Cables pass up the middle of a robot's waist joint, inside a gear train that spins round them in grease. This part keeps cables and grease apart. It stands in the turret and turns with it. Distances run down from the upper end of the turret's bore.

- Turret bore: Ø74, from 0 to 18 mm. The part must hold there without screws.
- The gear train has a Ø76 bore from 20 to 246 mm and turns at up to 1,020 rpm round the part.
- A shaft seal 75 × 90 × 8 in the gear, at 48 to 56 mm, runs on the part. The gear is already in place when the part is lowered through it.
- A cable seal goes in at the top and an edge bush at the bottom, both made for a Ø66 bore. The bush must sit clear below the gear train.
- Yearly need: 400.

A long thin tube with one good running surface: I turn it from C45 precision tube, because that steel can be induction-hardened where the seal runs. At 1,020 rpm the lip rubs at π × 0.075 × 17 = 4.0 m/s, so the Ø75 track is hardened and ground.

The top end is Ø74.06, a press fit of 0.06 in the turret, 18.5 long. The track follows to 58 mm, past the seal. Below it a 15° cone falls to Ø72. As the sleeve is lowered through the gear, that cone opens the lip gently instead of folding it.

From there down the sleeve is Ø72 with a 3 mm wall, which leaves 2 mm all round to the spinning bore, enough for a long tube held at one end. It is 250 mm long, 4 beyond the gear train, so the bush's collar stays clear of moving parts.

The part in FreeCAD (millimetres):

```python
"""J1 cable sleeve. z = 0 is its upper end in the robot, and z runs down from there."""

import math
import FreeCAD as App
import Part
from FreeCAD import Vector

LEAD_IN = 0.6  # chamfer at every seat, spigot and shaft end
PRESS = 0.06  # interference of the cable sleeves and their bushes
LIP_LEAD = 15  # degrees: the cone that leads a seal's lip onto its track

reducer_length = 130

# Depths run from the carrier's face into the housing.
start = 57
width = 24
bearing = (90, 115, 13)  # bore, outside, width
seal = (75, 90, 8)  # in the centre gear, with its lip on the cable sleeve: bore, outside, width
bore = 66  # of the cable sleeve
sleeve_depth = 116
room_depth = start + width + 4

# The cable sleeve: its pressed end, the seal's hardened track, a cone for the lip,
# and a thinner length that stands 2 clear of the input.
length, track, shoulder = sleeve_depth + reducer_length + 4, seal[0], sleeve_depth - start - 1
seat = sleeve_depth - room_depth - bearing[2] + 0.5
lip_end = shoulder + round(3 / 2 / math.tan(math.radians(LIP_LEAD)), 1)

r_seat = (track - 1 + PRESS) / 2
r_track = track / 2
r_thin = (track - 3) / 2
r_bore = bore / 2
step = (r_track - r_seat) / 2  # chamfer where the track rises from the pressed end

outside = [
    (r_seat - LEAD_IN, 0),
    (r_seat, LEAD_IN),
    (r_seat, seat),
    (r_track - step, seat),
    (r_track, seat + step),
    (r_track, shoulder),
    (r_thin, lip_end),
    (r_thin, length - LEAD_IN),
    (r_thin - LEAD_IN, length),
]
inside = [
    (r_bore + LEAD_IN, 0),
    (r_bore, LEAD_IN),
    (r_bore, length - LEAD_IN),
    (r_bore + LEAD_IN, length),
]

points = [Vector(r, 0, z) for r, z in outside + inside[::-1]]
section = Part.Face(Part.makePolygon(points + points[:1]))

result = section.revolve(Vector(0, 0, 0), Vector(0, 0, 1), 360)
Part.show(result)
```
